- Gives lift high in the head of a pool cleaner, so that it turns upright after a fall. Each pad should lift at least 0.3 N.
- Sits between the flat side of the valve and the head's outer wall, in a gap 11.5 mm deep.
- Datum: floor under the cleaner's centre, x toward the hose, z up.
- Free outline (x, z): (-46, 68), (-32, 103), (-8, 131), (34, 147), (40, 68).
- Two pegs on the valve at (-16, 89) and (18, 115), 10.8 mm at the root, slightly tapered, 8 mm high. They are the only hold.
- Always flooded with chlorinated water, down to 1.8 m.
- The same piece must serve the left and the right side; 60,000 a year in all.

Lift comes from volume that never fills, so the pad is closed-cell polyethylene foam. A flat sheet part needs no mould: one stroke of a steel-rule die cuts the outline and both holes.

The pad is 10 mm thick, which leaves at least 1.5 mm to the outer wall. Its five-sided outline follows the free space, with 6 mm corners. The area is about 3,600 mm² after the holes, so it displaces 36 cm³ and lifts about 0.35 N before its own small weight. That holds near the surface. At 1.8 m the water adds 18 kPa, and a foam too soft to resist it would shrink by 15% (101/119 of its volume is left), to 0.30 N, or just under 0.3 N after its weight. So the foam must be a firm grade, of about 45 kg/m³, that loses no more than 8% of its volume under a lasting 18 kPa: 0.324 N less 0.016 N of weight leaves 0.31 N.

The holes are 10 mm for 10.8 mm pegs. The foam grips them by its own squeeze, so no glue is needed, and two pegs keep the pad from turning. Because it is flat and the same through its thickness, it can be turned over for the other side.

The part in CadQuery (millimetres):

```python
"""Buoyancy pad. Closed-cell foam, on two pegs on each side of the valve. With the float and the weights it rights the cleaner after a fall.
Drawn lying flat: the cleaner's z runs along y here, and the pad's thickness along z."""

import cadquery as cq

BUOY = [(-42, 72), (-29, 102), (-6, 128), (34, 143), (36, 72)]  # x, z round a buoyancy pad
BUOY_T, BUOY_R, BUOY_PEGS, BUOY_PEG_D, BUOY_GRIP = 10, 6, [(-16, 89), (18, 115)], 10.8, 0.8

pad = (
    cq.Workplane("XY")
    .polyline(BUOY)
    .close()
    .extrude(BUOY_T)
    .edges("|Z")
    .fillet(BUOY_R)
)
pegs = cq.Workplane("XY").pushPoints(BUOY_PEGS).circle((BUOY_PEG_D - BUOY_GRIP) / 2).extrude(BUOY_T)

result = pad.cut(pegs)
```
